- Sets the liquid spinning inside a spray tip, just before its orifice.
- Datum: the lower end of the tip's 5 mm bore, where a 118 degree cone begins. The cone narrows to a 2.5 mm swirl chamber.
- The bore runs 22.1 mm up from the datum. Above it the passage widens to about 10 mm.
- A valve's underside lies 30.5 mm above the datum, with a 3.4 mm outlet in its middle. The core is loose, but must stay in place whichever way the nozzle is held.
- Flow: 0.4 l/min at 3 bar, downward past the core.
- It drops out for cleaning when the tip is unscrewed.
- Crop chemicals and fine powder.
- 9,000 a year, nine per machine.

Acetal resists the chemicals, takes up little water and moulds small details sharply. That suits a part whose slots set the spin.

The foot is a cone that matches the tip's 118 degree seat, and the flow presses it down. A 2.5 mm pocket in the foot continues the tip's swirl chamber. Two slots, 1 mm wide and about 1 mm high, enter that pocket at its edge on opposite sides, so both drive the liquid the same way round.

The body is 4.2 mm at the seat and 4.3 mm at its top. In the 5 mm bore that leaves about 5 mm2, against 2 mm2 in the slots, so the gap does not starve them.

A flat tail, 4.7 x 1.8 mm at its base, rises to 30 mm, 0.5 mm under the valve. Its top is still 4.2 mm wide, so it can't enter the valve's 3.4 mm outlet. It keeps the core within 0.5 mm of its seat, lets liquid pass on both sides, and gives fingers something to pull.

The model, in CadQuery:

```python
"""Swirl core, upright as in use. The datum, the lower end of the tip's bore, is at z = -102.5."""

import math
import cadquery as cq

CONE_SEAT = -72
CONE_END = -98
TIP_BORE = 5
TIP_SEAT = CONE_END - 4.5
SWIRL_D = 2.5
SWIRL_SLOT = 1
CORE_D = 4.2
CORE_BODY = 4


def tan(degrees):
    return math.tan(math.radians(degrees))


def level(z):
    return cq.Workplane("XY", origin=(0, 0, z))


def half_section(points):
    """Radius and height, to revolve about z."""
    return cq.Workplane("XZ").polyline(points).close()


def tip_floor(radius):
    """The cone that the drill leaves in the tip, on which the swirl core sits."""
    return TIP_SEAT - (TIP_BORE / 2 - radius) / tan(59)


r, chamber, roof, body = CORE_D / 2, SWIRL_D / 2, tip_floor(SWIRL_D / 2 + 0.45) + SWIRL_SLOT, TIP_SEAT + CORE_BODY
core = half_section(
    [(0, body), (r + 0.05, body), (r, tip_floor(r)), (chamber, tip_floor(chamber)), (chamber, roof), (0, roof)]
).revolve(360, (0, 0, 0), (0, 1, 0))
slots = (
    level(roof)
    .pushPoints([(side * CORE_D / 2, side * (chamber - SWIRL_SLOT / 2)) for side in (-1, 1)])
    .rect(CORE_D, SWIRL_SLOT)
    .extrude(-3)
)
tail = (
    level(body)
    .slot2D(TIP_BORE - 0.3, 1.8)  # its tail ends under the anti-drip valve, which keeps it in
    .extrude(CONE_SEAT - 0.5 - body, taper=0.55)
)

result = core.cut(slots).union(tail)
```
